- Locks the tilt of a stage light by hand, often in gloves; two a lamp, 8,000 a year.
- Datum: outer face of the yoke arm, z outwards, on the stud's axis.
- It turns a bought M8 × 30 hexagon bolt (head 13 mm across flats, 5.3 mm high), which must never come loose in it.
- The bolt passes a slot 8.6 mm wide in the arm and enters a thread that starts at z = -5.4 mm and is 12 mm deep.
- The knob bears on the arm, on both sides of the slot.
- A pivot screw's head, 13 mm across and 8 mm high, stands 18 mm from the axis; the knob must turn freely past it.
- Hand torque 2.5 N·m, which clamps with about 1.6 kN.
- Rain, sun, -20 to 40 °C.

A full turn has to clear the pivot screw, so the wings sit on a 12 mm hub and pass 4 mm above the screw's head. The hub is 15 mm across, which leaves about 4 mm beside it.

With 59 mm of wing, 2.5 N·m takes about 50 N at each tip, easy in gloves. Sixteen small ribs on the flanks give grip.

The hub bears on about 55 mm² beside the slot, so 1.6 kN presses with 29 MPa. PA6 with 30% glass carries that and stands the weather. It is moulded over the bolt, whose hexagon can't turn in the plastic. The bolt's head starts at z = 14.5, which leaves 10 mm of thread in the lamp.

The wings are hollow from below, with walls of about 2.5 mm, so that they cool evenly and don't sink.

The part in CadQuery (millimetres):

```python
"""Knob."""

from math import acos, cos, degrees, radians, sin, tan
import cadquery as cq


def polar(r, angle):
    return r * cos(radians(angle)), r * sin(radians(angle))


HUB_D, HUB_L = 15, 12
WING_L, WING_W, WING_TIP, WING_H, WING_WALL = 59, 21, 11, 12, 2.5
STUD_L, STUD_HEAD_Z = 30, HUB_L + WING_WALL
WING_RIBS = (-21, -15, -9, -3, 3, 9, 15, 21)
WING_RIB_D = 1.6
WING_DISH = 0.6


def lean(height, angle):
    return height * tan(radians(angle))


def bosses(places, d, seat, root, draft):
    """Round bosses, d across at the seat, which widen toward the root."""
    low, high = sorted((seat, root))
    wide = d / 2 + lean(high - low, draft)
    radii = (d / 2, wide) if seat < root else (wide, d / 2)
    cone = cq.Solid.makeCone(*radii, high - low, pnt=cq.Vector(0, 0, low))
    return cq.Workplane("XY").pushPoints(places).eachpoint(lambda loc: cone.moved(loc), True)


def wing_outline(inset=0):
    """The knob's wings: straight flanks from the round middle to the round tips."""
    big, small, reach = WING_W / 2 - inset, WING_TIP / 2 - inset, (WING_L - WING_TIP) / 2
    touch = degrees(acos((big - small) / reach))
    (x0, y0), (x1, y1) = polar(big, touch), polar(small, touch)
    return (
        cq.Sketch()
        .arc((x0, y0), (0.0, big), (-x0, y0))
        .segment((-reach - x1, y1))
        .arc((-reach - small, 0.0), (-reach - x1, -y1))
        .segment((-x0, -y0))
        .arc((0.0, -big), (x0, -y0))
        .segment((reach + x1, -y1))
        .arc((reach + small, 0.0), (reach + x1, y1))
        .close()
        .assemble()
    )


def make_knob_stud():
    head = cq.Workplane("XY").polygon(6, 13 / cos(radians(30))).extrude(5.3)
    shank = cq.Workplane("XY").circle(8 / 2).extrude(-STUD_L)
    return head.union(shank)


top, reach = HUB_L + WING_H, (WING_L - WING_TIP) / 2
flank = lambda x: WING_W / 2 - (WING_W - WING_TIP) / 2 * (abs(x) - 1) / reach - 0.3

knob = (
    cq.Workplane("XY", origin=(0, 0, HUB_L))
    .placeSketch(wing_outline())
    .extrude(WING_H, taper=1)
    .faces(">Z")
    .edges()
    .fillet(1.5)
)
dish = (
    cq.Workplane("XY", origin=(0, 0, top))
    .placeSketch(wing_outline(WING_WALL))
    .extrude(-WING_DISH, taper=45)
)
knob = knob.cut(dish)
knob = knob.union(
    bosses([(x, side * flank(x)) for x in WING_RIBS for side in (1, -1)], WING_RIB_D, top - 1.5, HUB_L, 1)
)

hollows = (
    wing_outline(WING_WALL)
    .rect(WING_W - 1, WING_W, mode="s")
    .vertices(cq.selectors.BoxSelector((-WING_W / 2, -WING_W, -1), (WING_W / 2, WING_W, 1)))
    .fillet(1)
    .reset()
)
knob = knob.cut(
    cq.Workplane("XY", origin=(0, 0, HUB_L))
    .placeSketch(hollows)
    .extrude(WING_H - WING_WALL - WING_DISH, taper=1)
)

knob = knob.union(bosses([(0, 0)], HUB_D, 0, HUB_L, 1))
knob = knob.cut(make_knob_stud().translate((0, 0, STUD_HEAD_Z)))

result = knob
```
